Between the spring and the felt pad of a gas cartridge, a flat piece must spread the spring's force over the bed and let the gas through, with at least 60 mm² open. It slides in a can of 30.35 mm bore as the beads settle. On its outer side bear a coil spring, 13 mm outside and of 1 mm wire, with 15 N, and at times the mouth of an end cap, a ring from 13.5 to 16 mm across, with the 150 N of a hand pushing the cartridge home; beads down to 1.7 mm must not pass, and 1,500 pieces are needed a year in dry gas.

A perforated disc does both jobs. It is laser cut from 0.8 mm 316 stainless, which needs no die and doesn't rust if the cartridge is left open.

At 29.9 mm across it has 0.45 mm of play in the can and slides freely. The holes are 1.5 mm, smaller than the smallest bead, so the bed is held even if the felt tears. There are 49 of them, which open 87 mm².

They lie in the centre and on rings of 3.5, 9.5 and 12.5 mm radius. That leaves a plain land from 4.25 to 8.75 mm radius, where both the spring and the cap's mouth bear on whole metal. The webs between holes are at least 1.5 mm wide, nearly twice the sheet's thickness, so the cutting heat doesn't spoil them.

The part in build123d (millimetres):

```python
"""Screen."""

from build123d import *

DISC_D = 29.9  # slides freely in the can's bore of 30.35
SCREEN_T, SCREEN_HOLE = 0.8, 1.5  # the smallest beads are 1.7
SCREEN_RINGS = {0: 1, 3.5: 6, 9.5: 18, 12.5: 24}  # holes at each radius; the spring bears on the land between
SCREEN_HOLES = [tuple(place.position)[:2] for radius, count in SCREEN_RINGS.items() for place in PolarLocations(radius, count)]

with BuildPart() as screen:
    with BuildSketch():
        Circle(DISC_D / 2)
        with Locations(SCREEN_HOLES):
            Circle(SCREEN_HOLE / 2, mode=Mode.SUBTRACT)
    extrude(amount=SCREEN_T)

result = screen.part
```
